Inside a sealed tube of 150 mm bore, one carrier holds all the electronics and slides out with the front cap. Two tubes per vessel, so 24 a year.

- It hangs between the front cap and a guide disc, 820 mm apart. Both have M4 threads 40 mm either side of the tube's axis and 24 mm below it.
- On top go a battery (350 x 108 x 74 mm, 5.2 kg, four M4 threads on 326 x 60), a box of 84 x 100 x 40 (two M4, 60 apart), four of 66 x 48 x 36 (two M4, 42 apart), and a circuit board on four standoffs on 120 x 86.
- Underneath go two boxes of 56 x 48 x 18 (two M4, 32 apart), with leads to the top.
- The load is about 6.1 kg in all, at up to 1.5 g.
- It must not touch the tube.

The battery sets the level: its floor has to lie well below the tube's axis for its top corners to clear the bore. I put the underside 42 mm below the axis, where the bore is 124 mm wide, and make the tray 116 mm wide.

It is one blank of 2 mm 5052 sheet, an alloy that bends without cracking, cut by laser and folded up on four sides. The end lips, 26 mm high, carry the M4 screws to cap and guide. The side flanges, 16 mm high, give the stiffness: under 90 N spread along it the tray sags about 2.4 mm, where a flat sheet of the same thickness would sag over 100 mm and lie on the tube. The flanges stop 8 mm short of the corners, so the folds don't meet.

All module holes are 4.5 mm. The standoffs press into 4.2 mm holes. Two slots of 10 x 24 mm bring the lower boxes' leads up.

CAD program (CadQuery, mm):

```python
"""Tray. -X aft from the front end cap's inner face, Z from the tube's axis."""

import cadquery as cq

PORT, STARBOARD = 1, -1
SIDES = (PORT, STARBOARD)
TRAY_L, TRAY_W, TRAY_T, TRAY_Z, TRAY_LIP, TRAY_SCREW_Y, TRAY_SCREW_Z = 820, 116, 2, -42, 26, 40, -24
TRAY_FLANGE = 16
TRAY_RELIEF = 8
BOARD_X = -125
BOARD_L = 130
BOARD_W = 96
BOARD_INSET = 5
BATTERY, BATTERY_X, BIG_BOX, BIG_BOX_X, SMALL_BOX, SMALL_BOX_XS, SMALL_BOX_Y = (350, 108, 74), -630, (84, 100, 40), -246, (66, 48, 36), (-332, -410), 27
FLAT_BOX, FLAT_BOX_XS, TRAY_SLOT, TRAY_SLOT_XS, TRAY_SLOT_Y = (56, 48, 18), (-156, -92), (10, 24), (-197, -51), 14  # under the tray, and their leads' ways


TRAY_SCREWS = [(s * TRAY_SCREW_Y, TRAY_SCREW_Z) for s in SIDES]


def box_screws(sizes):
    """Under a module on the tray."""
    return [(s * (sizes[0] / 2 - 12), y) for s in (1, -1) for y in ((-30, 30) if sizes is BATTERY else (0,))]


SMALL_BOXES = [(x, s * SMALL_BOX_Y) for x in SMALL_BOX_XS for s in SIDES]
TRAY_LOADS = [(BATTERY, (BATTERY_X, 0)), (BIG_BOX, (BIG_BOX_X, 0)), *((SMALL_BOX, p) for p in SMALL_BOXES)]
MODULE_SCREWS = [(at[0] + x, at[1] + y) for sizes, at in TRAY_LOADS for x, y in box_screws(sizes)]
FLAT_BOX_SCREWS = [(at + x, y) for at in FLAT_BOX_XS for x, y in box_screws(FLAT_BOX)]
BOARD_HOLES = [(i * (BOARD_L / 2 - BOARD_INSET), j * (BOARD_W / 2 - BOARD_INSET)) for i in (1, -1) for j in SIDES]
STANDOFF_HOLES = [(BOARD_X + x, y) for x, y in BOARD_HOLES]


def channel(plane, across, along, tall):
    """A sheet bent up at both ends of its width across."""
    side, bend = across / 2, 2 * TRAY_T
    return (
        cq.Workplane(plane, origin=(-TRAY_L / 2, 0, TRAY_Z))
        .moveTo(-side, tall)
        .lineTo(-side, bend)
        .tangentArcPoint((-side + bend, 0), relative=False)
        .lineTo(side - bend, 0)
        .tangentArcPoint((side, bend), relative=False)
        .lineTo(side, tall)
        .lineTo(side - TRAY_T, tall)
        .lineTo(side - TRAY_T, bend)
        .tangentArcPoint((side - bend, TRAY_T), relative=False)
        .lineTo(-side + bend, TRAY_T)
        .tangentArcPoint((-side + TRAY_T, bend), relative=False)
        .lineTo(-side + TRAY_T, tall)
        .close()
        .extrude(along / 2 - TRAY_RELIEF, both=True)
    )


# end lips, then side flanges
tray = channel("XZ", TRAY_L, TRAY_W, TRAY_LIP).union(channel("YZ", TRAY_W, TRAY_L, TRAY_FLANGE))

floor = cq.Workplane("XY", origin=(0, 0, TRAY_Z))
screw_holes = floor.pushPoints(MODULE_SCREWS + FLAT_BOX_SCREWS).circle(4.5 / 2).extrude(TRAY_T)
standoff_holes = floor.pushPoints(STANDOFF_HOLES).circle(4.2 / 2).extrude(TRAY_T)
slots = (
    floor.pushPoints([(x, TRAY_SLOT_Y) for x in TRAY_SLOT_XS])
    .rect(*TRAY_SLOT)
    .extrude(TRAY_T)
    .edges("|Z")
    .fillet(4)
)
lip_holes = cq.Workplane("YZ").pushPoints(TRAY_SCREWS).circle(4.5 / 2).extrude(-TRAY_L)

tray = tray.cut(screw_holes).cut(standoff_holes).cut(slots).cut(lip_holes)

result = tray
```
